Design the spring that turns a belt tensioner's arm against the belt.

- Torque: 36 Nm within a tenth at mid-travel; at least 25 Nm at the rest stop; at most 50 Nm after 30 degrees of lift.
- Seats: two plastic floors, 42.1 mm apart. On each, a ramp under the end coil rises 6.56 mm a turn, from 25 to 290 degrees past the wire's end. The spring must not push them apart.
- Room: 55.7 mm across inside plastic walls, which it may lean on when lifted; a central boss of 35 mm.
- Ends: each meets the flat side of a cast block that spans radii 19 to 29 mm. At the rest stop the blocks' faces are half a turn apart. They can only push.
- Seen from the fixed end, lifting turns the far end clockwise.
- Greased room, -40 to 120 C, constant small swings at the engine's firing rate.
- Quantity: 100,000 a year.

The blocks can only push, so the ends are plain cuts and the load must open the coil. With the far end turning clockwise, that means a left-hand coil.

Spring steel wire of flat section, 6.5 mm across and 6 mm along the coil, fills the room best. Round wire of 6.5 mm would have 45,000 / 27 = 1,670 MPa at full lift; the flat wire has 45,000 / 42.25 = 1,070 MPa.

With 5.5 coils on a mean diameter of 48.5 mm the wire is 838 mm long, and the rate is about 0.58 Nm a degree. Wound by 47 degrees at the rest stop, the spring gives 27 Nm, then 36 at mid-travel and 45 at full lift. The half coil puts the ends half a turn apart at the rest stop; before it is wound, the spring has 47 degrees more of coil.

It is coiled to its seated length, 42.1 mm over the wire, so it gives torque and no thrust. The pitch of 6.56 mm leaves 0.56 mm between coils, which keeps them from rubbing. The wire's corners are rounded by 0.5 mm.

The part in CadQuery (millimetres):

```python
"""Spring. Coiled to the length at which it sits: it gives torque only, and no thrust."""

import cadquery as cq

CUP_FLOOR = 4.5
HUB_FLOOR = 49
WIRE_W, WIRE_H, WIRE_EDGE = 6.5, 6, 0.5  # flat-rolled wire, across and along the coil
SPRING_D = 55
COILS = 5.5
SUPPORT_T = 1.2
COIL_R, SPRING_FRONT, SPRING_BACK = (SPRING_D - WIRE_W) / 2, CUP_FLOOR + SUPPORT_T + WIRE_H / 2, HUB_FLOOR - SUPPORT_T - WIRE_H / 2
PITCH = (SPRING_BACK - SPRING_FRONT) / COILS

coil = cq.Wire.makeHelix(PITCH, COILS * PITCH, COIL_R, lefthand=True)
wire = cq.Sketch().rect(WIRE_W, WIRE_H).vertices().fillet(WIRE_EDGE).reset()

spring = (
    cq.Workplane(cq.Plane(origin=coil.positionAt(0), xDir=(1, 0, 0), normal=coil.tangentAt(0)))
    .placeSketch(wire)
    .sweep(coil, isFrenet=True)
)

result = spring
```
